Design the outside cover of a cabinet's filter fan. It admits 25 m³/h, sheds splashes, presses the filter mat home and comes off with a 3 mm screwdriver. Depths (mm) run inward from the tray flange's front; positions are from its centre.

- **Flange:** 102 square, 1.8 thick, with a gate nib up to 0.5 mid top edge. A gutter 12.8 wide and 0.9 deep crosses its front at bottom centre and must drain.
- **Pocket:** 88.5 square at the mouth, corners cut by 5, 1° taper, floor at depth 12.1. Inside, bosses 8.3 across on a 71.5 square start at depth 2.4; four boxes, 16.3 wide at 29.5 sideways, start at 1.8, beyond 38.7 up or down.
- **Barbs:** four on the side walls, 28.5 up and down, 5 wide. Tips 43.56 out at depth 10.4; 45° backs.
- **Mat:** 88.5 square with its corners cropped by 28.5, 8 thick, seat at depth 10.1.

Room: 120 square, 4 in front of the flange. UL 94 V-0. Yearly need: 20,000.

Water must run off while air passes, so nine slats at 8.8 mm pitch slope down and outward. Their 3.6 mm gaps over an 85 mm opening give about 2,700 mm². The slats stop just short of overlapping, so two mould halves shut off between them; only the hooks need slides. The material is PC-ABS V0, injection moulded.

At depth 2.8 mm the slats leave 7.3 mm for the 8 mm mat and so press it down. The skirt is cut back round the bosses and boxes.

Four tongues, 1.1 mm thick and 8.1 mm long, overlap the barbs by 0.45 mm. Strain is 1.5 x 1.1 x 0.45 / 8.1² = 1.1%.

The 105 mm bezel nests over the flange with 0.2 mm of play. A 4 mm notch in its bottom rim drains the gutter and takes the screwdriver. Two cheeks in the gutter keep the slats pointing down. A 0.35 mm relief in the top rim clears the nib.

The model, in CadQuery:

```python
"""Grille.

X runs across, Y up and Z inward from the grille's face, which lies 2.7 in front of the tray flange's front.
"""

from math import radians, tan
import cadquery as cq

DRAFT, PLAY, ROOT_R = 1, 0.2, 0.5
BEZEL, BEZEL_DEPTH, BEZEL_R = 105, 4.5, 3
BEVEL_WIDTH, BEVEL_DEPTH = 2.4, 1.2
FACE_WALL, RIM_WALL = 1.8, 1.3
OPENING, OPENING_CORNER = 85, 4
SLATS, SLAT_PITCH, SLAT_DEPTH, SLAT_LAND, SLAT_NOSE = 9, 8.8, 5.5, 1, 0.7
SLAT_PLACES = [((k - (SLATS + 1) / 2) * SLAT_PITCH, 0) for k in range(SLATS + 1)]  # the lowest is the sill
SHUT_OFF = 3  # slope of the line from one slat's nose to the next one's back
TOP_ROOM = 3.5  # depth of the room over the top slat
NOTCH_WIDTH, NOTCH_DEPTH = 4, 2  # the drain's outlet, which takes a 3 mm screwdriver; no gate's nib stands in it
DRAIN, DRAIN_DEPTH = 10, 0.9
NIB_ROOM, NIB_ROOM_WIDTH = 0.35, 6
CATCH_Y, CATCH_WIDTH, CATCH_WALL, CATCH_END, CATCH_R = 28.5, 8, 1.1, 14.5, 0.35
CATCH_X = (OPENING + CATCH_WALL) / 2
BARB = 0.5
BARB_LAND = 0.3
BARB_WIDTH = 5
BARB_Z = 13.6
HOOK_PLAY = 0.05
BODY = 91.5
WALL = 1.5
FLANGE_WALL = 1.8
FLANGE = BEZEL - 2 * (RIM_WALL + PLAY)
FLANGE_Z = BEZEL_DEPTH - FLANGE_WALL
POCKET = BODY - 2 * WALL
POCKET_CORNER = 5
SKIRT = POCKET - 2 * PLAY
BARB_WALL = POCKET / 2 - (BARB_Z - FLANGE_Z) * tan(radians(DRAFT))
RIB = 1
WEB = 1.3
BOSS = 8.3
BOSS_Z = 5.1
CLIP_X = 29.5
CLIP_WIDTH = 11.5
CLIP_GAP = 1
CLIP_ROOT = 40
CLIP_KNEE = 45.5
WINDOW = CLIP_WIDTH + 2 * CLIP_GAP + PLAY
FAN_PITCH = 71.5


def depth(z):
    return cq.Workplane("XY", origin=(0, 0, z))


def rounded(inset, z=0):
    """The bezel's outline, moved inwards."""
    side = BEZEL - 2 * inset
    outline = cq.Sketch().rect(side, side).vertices().fillet(BEZEL_R - inset)
    return outline.moved(cq.Location((0, 0, z)))


def octagon(side, corner):
    """A square with its corners cut off."""
    return cq.Sketch().rect(side, side).vertices().chamfer(corner)


def bays(wall):
    """The bays are the tray's four boxes: each is a room with a wall on its sides and its inner end."""
    reach = CLIP_KNEE - CLIP_ROOT + wall
    return cq.Sketch().rarray(2 * CLIP_X, 2 * CLIP_KNEE - reach, 2, 2).rect(WINDOW + 2 * wall, reach)


def louvre_front():
    """The wedge-shaped rooms in front of the slats and the sill."""
    run = SLAT_DEPTH - SLAT_NOSE
    profile = (
        cq.Sketch()
        .push(SLAT_PLACES)
        .polygon([(SLAT_LAND, 0), (SLAT_PITCH, 0), (SLAT_PITCH - run * tan(radians(SHUT_OFF)), run), (SLAT_LAND, 0)])
        .reset()
        .push([(OPENING / 2, TOP_ROOM + SLAT_DEPTH / 2)])
        .rect(SLAT_PITCH, SLAT_DEPTH, mode="s")
        .reset()
    )
    opening = depth(0).placeSketch(octagon(OPENING, OPENING_CORNER)).extrude(SLAT_DEPTH, taper=DRAFT)
    return cq.Workplane("YZ", origin=(-BEZEL / 2, 0, 0)).placeSketch(profile).extrude(BEZEL).intersect(opening)


def louvre_back():
    """The rooms behind the slats; each opens into the front room below it."""
    fall = tan(radians(SHUT_OFF))
    nose = (-SLAT_NOSE * fall, SLAT_NOSE)
    profile = (
        cq.Sketch()
        .push(SLAT_PLACES)
        .polygon([nose, (SLAT_PITCH - SLAT_LAND - SLAT_DEPTH * fall, SLAT_DEPTH),
                  (-SLAT_DEPTH * fall, SLAT_DEPTH), nose])
        .reset()
    )
    opening = depth(SLAT_DEPTH).placeSketch(octagon(OPENING, OPENING_CORNER)).extrude(-SLAT_DEPTH, taper=DRAFT)
    return cq.Workplane("YZ", origin=(-BEZEL / 2, 0, 0)).placeSketch(profile).extrude(BEZEL).intersect(opening)


# bezel: a bevelled cap over the tray's flange
slope = tan(radians(DRAFT))
grille = (
    cq.Workplane("XY")
    .placeSketch(
        rounded(BEZEL_DEPTH * slope + BEVEL_WIDTH),
        rounded((BEZEL_DEPTH - BEVEL_DEPTH) * slope, BEVEL_DEPTH),
        rounded(0, BEZEL_DEPTH),
    )
    .loft(ruled=True)
)
grille = grille.cut(
    depth(BEZEL_DEPTH)
    .placeSketch(rounded(RIM_WALL))
    .extrude(FACE_WALL - BEZEL_DEPTH, taper=DRAFT)
    .faces("<Z")
    .edges()
    .fillet(ROOT_R)
)

# skirt, and four ribs that seat on the flange
grille = (
    grille.union(
        depth(FACE_WALL).placeSketch(octagon(SKIRT, POCKET_CORNER)).extrude(SLAT_DEPTH - FACE_WALL, taper=DRAFT)
    )
    .edges(cq.selectors.BoxSelector((-BODY / 2, -BODY / 2, FACE_WALL - 0.01), (BODY / 2, BODY / 2, FACE_WALL + 0.01)))
    .fillet(ROOT_R)
)
grille = grille.union(
    depth(FACE_WALL)
    .pushPoints([(0, -CATCH_Y), (0, CATCH_Y)])
    .rect(BEZEL - 2 * BEVEL_WIDTH, RIB)
    .extrude(FLANGE_Z - FACE_WALL, taper=DRAFT)
)

# slats and sill
grille = grille.cut(louvre_front()).cut(louvre_back())

# reliefs for the tray's bays and bosses
grille = grille.cut(
    depth(BEZEL_DEPTH - PLAY / 2).placeSketch(bays(WEB + PLAY)).extrude(SLAT_DEPTH, taper=-DRAFT)
)
grille = grille.cut(
    depth(BOSS_Z - PLAY / 2)
    .rarray(FAN_PITCH, FAN_PITCH, 2, 2)
    .circle(BOSS / 2 + PLAY)
    .extrude(SLAT_DEPTH, taper=-DRAFT)
)

# four tongues, each with a hook for a barb of the tray
grille = (
    grille.union(
        depth(SLAT_DEPTH)
        .rarray(2 * CATCH_X, 2 * CATCH_Y, 2, 2)
        .rect(CATCH_WALL, CATCH_WIDTH)
        .extrude(CATCH_END - SLAT_DEPTH, taper=DRAFT / 2)
    )
    .edges("|Y")
    .filter(
        lambda edge: abs(edge.Center().z - SLAT_DEPTH) < 0.01
        and abs(abs(edge.Center().x) - CATCH_X - CATCH_WALL / 2) < 0.01
    )
    .fillet(CATCH_R)
)
crest = BARB_WALL - HOOK_PLAY
hooks = (
    cq.Workplane("XZ", origin=(0, CATCH_Y + BARB_WIDTH / 2, 0))
    .polyline([(CATCH_X, BARB_Z - (crest - CATCH_X)), (crest, BARB_Z), (crest, BARB_Z + BARB_LAND),
               (crest - BARB, CATCH_END), (CATCH_X, CATCH_END)])
    .close()
    .extrude(BARB_WIDTH)
    .mirror("YZ", union=True)
    .mirror("XZ", union=True)
)
grille = grille.union(hooks)

# drain: the skirt is open behind the sill, and two cheeks key into the flange's gutter, so that the slats point down
drain_length = WALL + 2 * ROOT_R
grille = grille.cut(
    depth(FACE_WALL)
    .center(0, (PLAY - OPENING) / 2 - drain_length / 2)
    .rect(DRAIN, drain_length)
    .extrude(SLAT_DEPTH, taper=-DRAFT)
)
cheek_length = FLANGE / 2 - WALL - CATCH_X
cheek_x, cheek_y = (DRAIN + RIB) / 2, -CATCH_X - cheek_length / 2
grille = grille.union(
    depth(FACE_WALL)
    .pushPoints([(-cheek_x, cheek_y), (cheek_x, cheek_y)])
    .rect(RIB, cheek_length)
    .extrude(FLANGE_Z + DRAIN_DEPTH - PLAY - FACE_WALL, taper=DRAFT)
)

# relief inside the top rim, for the nib that the tray's gate leaves on the flange's edge
grille = grille.cut(
    depth(BEZEL_DEPTH)
    .center(0, BEZEL / 2 - RIM_WALL)
    .rect(NIB_ROOM_WIDTH, 2 * NIB_ROOM)
    .extrude(FLANGE_Z - PLAY - BEZEL_DEPTH, taper=DRAFT / 2)
)

# notch through the bottom rim
grille = grille.cut(
    depth(BEZEL_DEPTH).center(0, -BEZEL / 2).box(NOTCH_WIDTH, 2 * (RIM_WALL + PLAY), 2 * NOTCH_DEPTH)
)

result = grille
```
